A freezer's steel control strip has a rough-looking opening for its display. A black mask should cover the strip's front there, under a tinted clear sheet 1 mm thick that is bonded over it.

Positions in mm, left of the cabinet's centreline, all centred on the strip's height:
- Flat front to bond to: 39 high.
- Opening in the steel: 112 × 29, centred at 171.
- Display, which must stay visible: 50.3 × 19, centred at 198.
- Six touch keys, 8 × 8, in pairs at 124, 144 and 164, one centred 8 above the middle of the strip's height and one 8 below. They sense a finger through whatever covers them.
- Four fixings of the circuit board, 4.2 across, 178 × 24 apart about 190. They should not show.
- Opening in the steel for a USB socket: 16 × 9, at 262.
- Key lock: body 19 across with flats 16 apart, at 27.5. Its flange, 23 across, clamps on top.

Users wipe the front with 70% ethanol. We need 2,000 a year.

Because two of the six keys sense through it, the mask cannot be metal. Black polycarbonate sheet of 0.5 mm is opaque and adds little to the distance between finger and key.

The outline is 275 × 34. It covers all four board fixings, with about 2 mm to spare at the left end, and runs 8 mm past the lock's flange on the right, so the flange clamps on an even surface.

The window is 91 × 21, for the display and most of the other four keys. It leaves 1 mm above and below the display, and it is smaller than the opening in the steel, so the mask hides the cut edge by at least 3 mm all round. The USB hole is 16 × 9. The lock's hole is 19.2 with flats 16.2 apart, 0.2 over the barrel.

A flat part with plain holes suits a steel-rule die, which costs little at 2,000 a year. Corners are rounded, R1.5 outside and R1 in the window and USB hole, so that the rule can be bent round them.

CAD program (build123d, mm):

```python
"""Face panel, drawn about its own middle, which lies 145.5 left of the cabinet's centreline (x runs to the right, seen from the front). Its back is z = 0."""

from build123d import *

SEAM = 0.2
FACE_X = -145.5
FACE_W = 275
FACE_H = 34
MASK_T = 0.5  # the black layer behind one unbroken tinted sheet
WINDOW_X, WINDOW = -178, (91, 21)
USB_X, USB = -262, (16, 9)  # opening for a USB A socket
LOCK_X = -27.5
LOCK_D = 19
LOCK_FLAT = 16
CUT = Mode.SUBTRACT


def lock_hole():
    """The cam lock's cut-out, 19.2 with two flats."""
    with BuildSketch() as hole:
        Circle((LOCK_D + SEAM) / 2)
        Rectangle(2 * LOCK_D, LOCK_FLAT + SEAM, mode=Mode.INTERSECT)
    return hole.sketch


def overlay(t):
    with BuildPart() as sheet:
        with BuildSketch():
            RectangleRounded(FACE_W, FACE_H, 1.5)
            with Locations((USB_X - FACE_X, 0)):
                RectangleRounded(*USB, 1, mode=CUT)
            with Locations((LOCK_X - FACE_X, 0)):
                add(lock_hole(), mode=CUT)
        extrude(amount=t)
    return sheet.part


with BuildPart() as panel:
    add(overlay(MASK_T))
    with BuildSketch(), Locations((WINDOW_X - FACE_X, 0)):
        RectangleRounded(*WINDOW, 1)
    extrude(amount=MASK_T, mode=CUT)

result = panel.part
```
